This part keeps a removable 304 waste pipe in place behind a machine, and connects it electrically to earth. 150 a year.

Take the pipe's axis as datum, in an upright plane.
- The pipe is 19.05 across, slopes down to the rear at 10.6°, and is welded to this part.
- Two M4 threaded pillars end in that plane, 22 straight above and 22 straight below the axis.
- A cover panel must draw off rearwards past it. The panel's opening ends 18.7 to the left and 28.6 below.
- A second pipe runs 26.8 to the right and 24.6 above; keep 14 clear round its axis for a spanner nut.

It carries the pipe's weight, about 1.3 N, and the pull of a hose. Solvent drips on it.

A flat plate with three holes is enough, so I laser-cut it from 1.5 mm 304, which welds to the pipe and stands the solvent.

The centre hole has to pass a sloping tube. At 10.6° the tube's section is 19.05/cos 10.6° = 19.4 high, and the plate's thickness adds 0.3. A round hole of 19.8 passes that and leaves a gap small enough to weld.

The outline is an upright slot shape, 56 x 28. It reaches 14 to each side, inside the 18.7 allowed, and 28 down, inside 28.6. Its round upper end keeps 14.8 from the second pipe's axis, where a square corner would come closer than 14. Beside the centre hole 4.1 of metal remains for the weld.

Two 4.5 holes, 44 apart, take the M4 screws. Tumbling breaks the edges.

The part in build123d (millimetres):

```python
"""Pipe flange. Welded on the waste pipe; its two screws hold the pipe in place, and earth it.
Drawn lying flat: y is up, and z points to the rear."""

from build123d import *

CLEAR = {2.5: 2.9, 3: 3.4, 4: 4.5, 5: 5.5, 6: 6.6}
SHEET = 1.5
PIPE_FLANGE_W = 28
PIPE_FLANGE_L = 56
PIPE_FLANGE_PITCH = 44
PIPE_FLANGE_HOLE = 19.8
CUT = Mode.SUBTRACT

with BuildPart() as flange:
    with BuildSketch():
        SlotOverall(PIPE_FLANGE_L, PIPE_FLANGE_W, rotation=90)
        Circle(PIPE_FLANGE_HOLE / 2, mode=CUT)
        with GridLocations(0, PIPE_FLANGE_PITCH, 1, 2):
            Circle(CLEAR[4] / 2, mode=CUT)
    extrude(amount=SHEET)

result = flange.part
```
